A narrow filler closes the machine's front between its left corner and the door, and lies under the door's fixed hinge leaves.

- Datum: the left outer face, the deck's top and the front outer plane.
- Behind it: a 30 mm slotted post, 4 to 34 mm from the left, its face 4 mm behind the front plane. The slot is 8 mm wide, at 19 mm.
- Left: a 4 mm side pane ends 4.5 mm behind the front plane; its edge is to be covered.
- Height: the hood begins 805 mm above the deck.
- Hinges: two, centred at 193 and 617 mm. Each has three M4 screws at 19 mm from the left, 24 mm apart, and its pin line is at 33 mm.
- The moving leaves lie on the door's pane, whose face is in the front plane and whose edge is at 37 mm.
- Load: 35 N sideways at each hinge, and the door's weight of 43 N.
- Open wafers stand behind it, so it must not hold static charge.
- 20 a year.

Both hinge leaves must lie in one plane, or their knuckles don't line up on the pin. The door's face is 4 mm in front of the post, so the strip is 4 mm thick and brings the fixed leaf level with the moving one.

Dissipative polycarbonate lets charge drain away near open wafers. The strip is routed from sheet with its film on, which suits 20 a year.

It is 32 mm wide. One edge is flush with the machine's corner and covers the side pane's end; the other stops 1 mm short of the pin line. The 803 mm length leaves 1 mm at deck and hood.

All holes lie over the post's slot, where T-nuts take the screws. Three of 5.5 mm, near the ends and in the middle, hold the strip itself. Six of 4.5 mm let the hinge screws through to the post, so the door hangs on the post and the plastic is only clamped between.

The model, in CadQuery:

```python
"""Hinge strip. x runs from the left outer face, y up from the floor, 755 under the deck's top, and z outward from the front plane."""

import cadquery as cq


def grid(xs, ys):
    return [(x, y) for x in xs for y in ys]


def about(centres, points):
    return [(cx + x, cy + y) for cx, cy in centres for x, y in points]


DECK_Z = 755
HOOD_Z = 1560
PANE = 4
CLEAR = {3: 3.4, 4: 4.5, 5: 5.5, 6: 6.6}
POST_LINE = PANE + 15
PANE_Z = (DECK_Z + 1, HOOD_Z - 1)
CLIP_RISE = 11
PANE_ROWS = (DECK_Z + CLIP_RISE, (DECK_Z + HOOD_Z) / 2, HOOD_Z - CLIP_RISE)
DOOR_X = (47, 707)
HINGE_X = (POST_LINE + DOOR_X[0]) / 2
HINGE_Z = (948, 1372)
HINGE_ROWS = (-24, 0, 24)


def hinge_screws(x):
    return about(grid((x,), HINGE_Z), grid((0,), HINGE_ROWS))


result = (
    cq.Workplane("XY", origin=(0, PANE_Z[0], -PANE))
    .box(HINGE_X - 1, PANE_Z[1] - PANE_Z[0], PANE, centered=False)
    .faces(">Z")
    .workplane(origin=(0, 0, 0))
    .pushPoints(grid((POST_LINE,), PANE_ROWS))
    .hole(CLEAR[5])
    .pushPoints(hinge_screws(POST_LINE))
    .hole(CLEAR[4])
)
```
